Upright cross wall on one side of a pallet truck's chassis. Datum: truck centreline (x) and floor (z).

- Stands on a floor plate at z 55, against a side skin at x 362. A moving link needs everything inside x 165.
- Above z 494 it stays within x 356, like its twin on the other side, which has a cover's rim beside it; here the rim is notched for the post and ends 5.5 mm in front. A bridge plate rests on it at z 543, held by an M4 screw at x 200.
- Behind: a 20 kg post, M8 screws at x 309 and 341, z 295 and 520; its 30 mm cable hole is at x 325, z 335.
- In front: a 6.4 kg pump, M10 screws at x 205 and 255, z 382.
- Fuse holders, M5: x 292, z 375 and 475; x 322, z 375 and 429.
- Two link lugs, welded at x 165 to 177, z 156 and 407, each loaded with up to about 4 kN at 96 mm in front.
- 200 a year.

Everything here fastens to one flat wall, so it is a single laser-cut plate of 8 mm S355, welded into the chassis. It fills the space from x 165 to 362 and z 55 to 543. Its outer top corner steps in to x 354, as its twin's does to pass the cover's rim.

The thickness serves three needs. M5 threads for the fuses get 8 mm of steel, so no nuts are needed behind. The top edge takes an M4 thread, 12 mm deep, with 2 mm of wall on each side. The lugs also need a stiff root: their 96 mm reach bends the plate at its free inner edge. That stress is still to be measured.

Post and pump screws pass through clearance holes of 9 and 11 mm, cut by the laser with the outline. The threaded holes are drilled in a jig and tapped before welding, then masked for powder coating.

The part in FreeCAD (millimetres):

```python
"""Bulkhead."""

import FreeCAD as App
import Part
from FreeCAD import Vector

LUG_T = 12
LINK_GAP = 21
SIDE_X = 365
SKIN = 3
FLOOR_Z = 45
FLOOR_T = 10
RIM_Z = 494
WEB_X = 138
WEB_T = 12
WEB_TOP = 543
WEB_OUT = WEB_X + WEB_T / 2
LUG_X = WEB_OUT + LINK_GAP + LUG_T / 2
WALL_T = 8
INNER_X = SIDE_X - SKIN
PUMP_AT, PUMP_Z = (230, -159), 382
POST_W = 80
POST_X = SIDE_X - POST_W / 2
POST_BOLTS = [(x, z) for x in (-16, 16) for z in (295, 520)]
POST_CABLE_Z, WAY_D = 335, 30  # the post's harness passes a grommet in this hole
Y = Vector(0, 1, 0)
DOWN = Vector(0, 0, -1)
PITCH = {3: 0.5, 4: 0.7, 5: 0.8, 6: 1, 8: 1.25, 10: 1.5, 12: 1.75, 16: 2}


def core(d, depth):
    """Diameter and depth of the drill that makes a blind tapped hole."""
    pitch = PITCH[d]
    return round((d - pitch) * 10 + 0.01) / 10, depth + 3 * pitch


def bore(at, along, d, depth, blind=False):
    """The cutter of a machined hole: blind ones end in the drill's point."""
    tool = Part.makeCylinder(d / 2, depth, at, along)
    if blind:
        drill, deep = core(d, depth)
        shank = Part.makeCylinder(drill / 2, deep - depth, at + along * depth, along)
        point = Part.makeCone(drill / 2, 0, 0.3 * drill, at + along * deep, along)
        tool = tool.multiFuse([shank, point]).removeSplitter()
    return tool


FLOOR_TOP = FLOOR_Z + FLOOR_T
MAIN_FUSE, CONTROL_FUSE = (292, 425, 82), (322, 402, 36)  # x, z, h
PUMP_BOLTS = [(PUMP_AT[0] + s * 25, PUMP_Z) for s in (1, -1)]
WALL_FUSE = [(x, z + s * (h / 2 + 9), 5) for x, z, h in (MAIN_FUSE, CONTROL_FUSE) for s in (-1, 1)]
WALL_BRIDGE = bore(Vector(200, 0, WEB_TOP), DOWN, 4, 12, blind=True)

inner = LUG_X - LUG_T / 2
bulkhead_outline = [
    (inner, FLOOR_TOP),
    (INNER_X, FLOOR_TOP),
    (INNER_X, RIM_Z - 8),
    (354, RIM_Z - 2),
    (354, WEB_TOP),
    (inner, WEB_TOP),
]
points = [Vector(x, -WALL_T / 2, z) for x, z in bulkhead_outline]
wall = Part.Face(Part.makePolygon(points + points[:1])).extrude(Y * WALL_T)

holes = [(POST_X + x, z, 9) for x, z in POST_BOLTS] + [(x, z, 11) for x, z in PUMP_BOLTS] + [(POST_X, POST_CABLE_Z, WAY_D)]
tools = [bore(Vector(x, -WALL_T / 2, z), Y, d, WALL_T) for x, z, d in holes + WALL_FUSE]
wall = wall.cut(tools + [WALL_BRIDGE])

result = wall
Part.show(result)
```
